A toy car's free-running front wheels turn on a fixed steel rod. Between rod and wheel goes this piece. It is the bearing, it carries the wheel, and it stops the wheel from coming off.

Distances in mm outward from the car's middle:

- Rod: 3.0 across, ends at 51, held in a rib whose outer face is at 26.7.
- Body wall: from 32.8 to 34.3, with a slot 8.2 wide that is open upward, so rod and sleeve are laid in from above.
- Wheel: two halves, pushed on from outside, the first starting at 37.1. Both have a hexagonal socket, 6.0 over flats at 37 and narrowing outward by 0.5° a side. The outer half ends in a 1.5 web from 61.3 to 62.8 with a 3.2 hole for a 2.9 x 9.5 tapping screw.
- The track loads the wheel at 52, with 18 N in normal abuse.
- About 415 rpm, greased once, no seals.
- 300,000 a year.

Acetal runs well on steel with a little grease, and moulding gives bearing, hexagon and collar in one piece.

The bore is tapered so that it leaves its core pin. I put the narrow end, 3.15 mm, at the rod's tip. The rod then bears almost under the middle of the track, where the load acts. Beyond it a 2.3 mm pilot takes the wheel's screw, with 8 mm of thread.

The hexagon measures 5.9 mm over flats at its shoulder and follows the sockets' taper. A collar 11 mm across lies just behind the body's wall. It cannot pass the 8.2 mm slot, so the wheel stays on although nothing is fixed to the rod. The other way the float ends after 0.3 mm, where the end of the bore meets the rod's tip; if the rod slides along, the inner end meets the rib after 0.4 mm.

Where it crosses the wall the sleeve is about 7.5 mm thick, clear of the slot.

The model, in FreeCAD:

```python
"""Idler sleeve, drawn about z, which points outward; z = 0 is the middle of the track, 52 from the car's middle, and w is a place along z."""

from math import cos, radians, sin, tan
import FreeCAD as App
import Part
from FreeCAD import Vector

WALL = 1.5
RIB_DRAFT, CORE_DRAFT = 0.5, 0.6
WHEEL_PILOT = 2.3
TRACK_Y = 52
WHEEL_SCREW_W = 10.8
ROD_LENGTH = 102
ROD_BORE = 3.15
SLEEVE_D = 7.6
SHOULDER_W = -15
SLEEVE_END_W, BORE_END_W = WHEEL_SCREW_W - WALL, ROD_LENGTH / 2 + 0.3 - TRACK_Y
HEX_AF = 5.9
SLEEVE_HUB_D = 6
COLLAR_D, COLLAR_W = 11, (-21.4, -19.6)
FRONT_SADDLE_Y = 26
IDLER_HUB_W = FRONT_SADDLE_Y + 1.1 - TRACK_Y


def lean(height, draft):
    return height * tan(radians(draft))


def post(d, tip, root, draft=RIB_DRAFT):
    """A boss: d across at its tip, wider toward its root."""
    height = abs(root - tip)
    return Part.makeCone(d / 2, d / 2 + lean(height, draft), height, Vector(0, 0, tip), Vector(0, 0, root - tip))


def hexagon(w0, w1):
    """The tapered hexagon of a sleeve."""
    rings = []
    for w in (w0, w1):
        r = (HEX_AF / 2 - lean(w - SHOULDER_W, RIB_DRAFT)) / cos(radians(30))
        rings.append([Vector(r * cos(radians(60 * i)), r * sin(radians(60 * i)), w) for i in range(6)])
    low, high = rings
    outlines = [low[::-1], high]
    outlines += [[low[i - 1], low[i], high[i], high[i - 1]] for i in range(6)]
    faces = [Part.Face(Part.makePolygon(points + points[:1])) for points in outlines]
    return Part.Solid(Part.Shell(faces))


def sleeve(hub_w, flange_w):
    """Runs on a rod, and carries both halves of a wheel on its hexagon."""
    key = hexagon(SHOULDER_W, SLEEVE_END_W)
    key = key.makeChamfer(0.4, [e for e in key.Edges if e.CenterOfMass.z > SLEEVE_END_W - 0.01])
    return post(SLEEVE_HUB_D, hub_w, flange_w).multiFuse([post(SLEEVE_D - 0.15, SHOULDER_W, flange_w), key])


def sleeve_bore(hub_w):
    """The rod bears at the narrow end of the bore, under the middle of the track; the screw's pilot hole lies beyond."""
    mouth, taper = ROD_BORE / 2 + lean(BORE_END_W - hub_w, CORE_DRAFT), lean(SLEEVE_END_W - BORE_END_W, CORE_DRAFT) / 2
    sections = [
        (mouth + 0.4, hub_w - 0.1, mouth, hub_w + 0.3),
        (mouth, hub_w + 0.3, ROD_BORE / 2, BORE_END_W),
        (WHEEL_PILOT / 2 - taper, BORE_END_W, WHEEL_PILOT / 2 + taper, SLEEVE_END_W + 0.1),
    ]
    cones = [Part.makeCone(r0, r1, w1 - w0, Vector(0, 0, w0)) for r0, w0, r1, w1 in sections]
    return cones[0].multiFuse(cones[1:])


hub = sleeve(IDLER_HUB_W, sum(COLLAR_W) / 2)
hub = hub.fuse(post(COLLAR_D, *COLLAR_W[::-1])).removeSplitter()
hub = hub.cut(sleeve_bore(IDLER_HUB_W))

result = hub.removeSplitter()
Part.show(result)
```
